We need a cap that closes the screw well at each joint of a robot's cast arm link. One faces up and one down, and both should look flush. The well opens into a round recess, 90 mm across and 4 mm deep. Take the recess floor as datum: eight screw heads stand up to 1.6 mm above it, all within 55 mm of diameter. Two M4 threads, 8 mm deep, lie opposite each other on a 72 mm circle in that floor. The cap carries no load, but a technician must be able to get it out of its close recess without scratching the painted link. Indoor use, white, 1,000 a year.

The cap has to fill a 4 mm recess and still clear heads that stand 1.6 mm into it. I turn it from 6061 bar, 89.5 mm across and 4 mm thick, which leaves a 0.25 mm gap all round for paint and fit. The underside is hollowed 2 mm deep over 60 mm, so the heads have 0.4 mm of air under a 2 mm skin.

The two M4 screws sit outside the hollow, where the full 4 mm takes their countersinks, and nothing stands proud. For removal, a notch is milled through the rim with an 8 mm cutter. Underneath, it runs 5 mm further in at half the thickness, which leaves a ledge for a blade to lift by. The visible edge has a 0.3 mm chamfer. The cap is tumbled, then painted.

The part in build123d (millimetres):

```python
"""Joint cap."""

import math
from build123d import *

def polar(r, angle, about=(0, 0)):
    return (about[0] + r * math.cos(math.radians(angle)), about[1] + r * math.sin(math.radians(angle)))


def bolt_circle(d, count, start=0, about=(0, 0)):
    return [polar(d / 2, start + 360 * k / count, about) for k in range(count)]


CLEAR = {3: 3.4, 4: 4.5, 5: 5.5, 6: 6.6, 8: 9}
SINK = 2.24  # ISO 10642 head, in diameters
LEAD_IN = 0.5
SEAM_BREAK = 0.3
CAP_D, CAP_T, CAP_SKIN, CAP_HOLLOW_D, CAP_CIRCLE = 90, 4, 2, 60, 72
PRY_W, PRY_THROUGH_X, PRY_UNDER_X = 8, 46, 41  # a notch for a blade, with a ledge to lift by


def turned(profile, at=(0, 0), mode=Mode.ADD):
    """Revolves a half section of (radius, z) about an upright axis."""
    with BuildSketch(Plane((*at, 0), x_dir=(1, 0, 0), z_dir=(0, -1, 0))) as half:
        with BuildLine():
            Polyline(*profile, close=True)
        make_face()
    revolve(half.sketch, Axis((*at, 0), (0, 0, 1)), mode=mode)


def eased(profile, c=LEAD_IN):
    """A half section whose corners marked by a third number are chamfered."""
    out = []
    for before, corner, after in zip(profile[-1:] + profile, profile, profile[1:] + profile):
        here = Vector(corner[:2])
        out += [corner] if len(corner) == 2 else [tuple(here + (Vector(p[:2]) - here).normalized() * c * corner[2])[:2] for p in (before, after)]
    return out


def rounds(places, d, z0, z1, mode=Mode.ADD):
    with Locations(*[(*p, (z0 + z1) / 2) for p in places]):
        Cylinder(d / 2, abs(z1 - z0), mode=mode)


def holes(places, d, z0, z1):
    rounds(places, d, z0, z1, Mode.SUBTRACT)


def cones(places, d0, z0, d1, z1, mode=Mode.ADD):
    (z0, d0), (z1, d1) = sorted([(z0, d0), (z1, d1)])
    with Locations(*[(*p, (z0 + z1) / 2) for p in places]):
        Cone(d0 / 2, d1 / 2, z1 - z0, mode=mode)


def block(xs, ys, zs, mode=Mode.ADD):
    with Locations(tuple(sum(v) / 2 for v in (xs, ys, zs))):
        Box(*(abs(v[1] - v[0]) for v in (xs, ys, zs)), mode=mode)


def countersunk(places, size, z0, z1):
    holes(places, CLEAR[size], z0, z1)
    cones(places, SINK * size, z0, size, z0 + math.copysign((SINK - 1) * size / 2, z1 - z0), Mode.SUBTRACT)


def notch(at, width, out_x, z0, z1):
    """A round-ended slot from at, along x and out through the edge."""
    holes([at], width, z0, z1)
    block((at[0], out_x), (at[1] - width / 2, at[1] + width / 2), (z0, z1), Mode.SUBTRACT)


def joint_cap_section():
    return eased([(0, CAP_T - CAP_SKIN), (CAP_HOLLOW_D / 2, CAP_T - CAP_SKIN), (CAP_HOLLOW_D / 2, 0), (CAP_D / 2 - 0.25, 0, 1),
                  (CAP_D / 2 - 0.25, CAP_T, SEAM_BREAK / LEAD_IN), (0, CAP_T)])


with BuildPart() as cap:
    turned(joint_cap_section())
    countersunk(bolt_circle(CAP_CIRCLE, 2, 90), 4, CAP_T, 0)
    notch((PRY_THROUGH_X, 0), PRY_W, CAP_D, 0, CAP_T)
    notch((PRY_UNDER_X, 0), PRY_W, CAP_D, 0, CAP_T - CAP_SKIN)

result = cap.part
```
